At the tail of a tugger, a horizontal member ties two side rails together, braces the tow post and holds down the body's rear corners. Take the rear bulkhead's face and the centre line as datums. The rails' outer faces are 98 mm each side, and the post's front face is 236 mm back; the member's top must lie 248 mm above the floor. Two upright gussets stand on it 18 mm each side of centre, over the last 90 mm before the post. The hitch pulls the post rearward with up to 427 N, 107 mm above this top. The body's sheet lies on the top from 100 mm outward and is held by M6 screws 113 mm each side, 113 and 148 mm back. 150 are needed yearly, for dry halls.

Pull times height gives 427 × 0.107 = 46 N·m, which the gussets spread over 90 mm of this plate: about 510 N at their toes. A 6 mm plate of S235 across the rails takes that, and gives the body's M6 screws a full diameter of thread.

The plate is laser-cut, 236 mm long and 212 mm wide. It reaches 8 mm past each rail, which leaves a land for a fillet weld underneath.

The body's screws sit further out than that. Rather than widen the whole plate, I add one ear on each side, 64 mm long and reaching 125 mm from the centre line, so each hole has 9 mm of metal outside it. Widening everything to the same line would add 0.3 kg at the tail, where weight does nothing for the nose. The holes are tapped after welding.

CAD program (CadQuery, mm):

```python
"""Tail deck. X runs rearward from the tugger's front, so the rear bulkhead's face lies at X = 702; Y = 0 is the centre line and Z = 0 the floor."""

import cadquery as cq

LENGTH = 950
SKIN = 2  # thickness of the body's sheet
FENDER_Z = 250
PLATE_T = 6
THICK_T = 10  # thickness of the tow post
FRAME_END = 702
TAIL_HALF = 98
TAIL_TOP = FENDER_Z - SKIN
POST_X = LENGTH - SKIN - THICK_T
FENDER_SCREWS = [(x, 113) for x in (815, 850)]
FENDER_HOLES = [(x, s * y) for s in (-1, 1) for x, y in FENDER_SCREWS]

plane = cq.Workplane("XY", origin=(0, 0, TAIL_TOP - PLATE_T))

ears = (
    plane.moveTo(sum(x for x, _ in FENDER_SCREWS) / 2, 0)
    .rect(64, 2 * (FENDER_SCREWS[0][1] + 12))
    .extrude(PLATE_T)
    .edges("|Z")
    .fillet(8)
)

deck = (
    plane.moveTo((FRAME_END + POST_X) / 2, 0)
    .rect(POST_X - FRAME_END, 2 * (TAIL_HALF + 8))
    .extrude(PLATE_T)
    .union(ears)
    .cut(plane.pushPoints(FENDER_HOLES).circle(3).extrude(PLATE_T))
)

result = deck
```
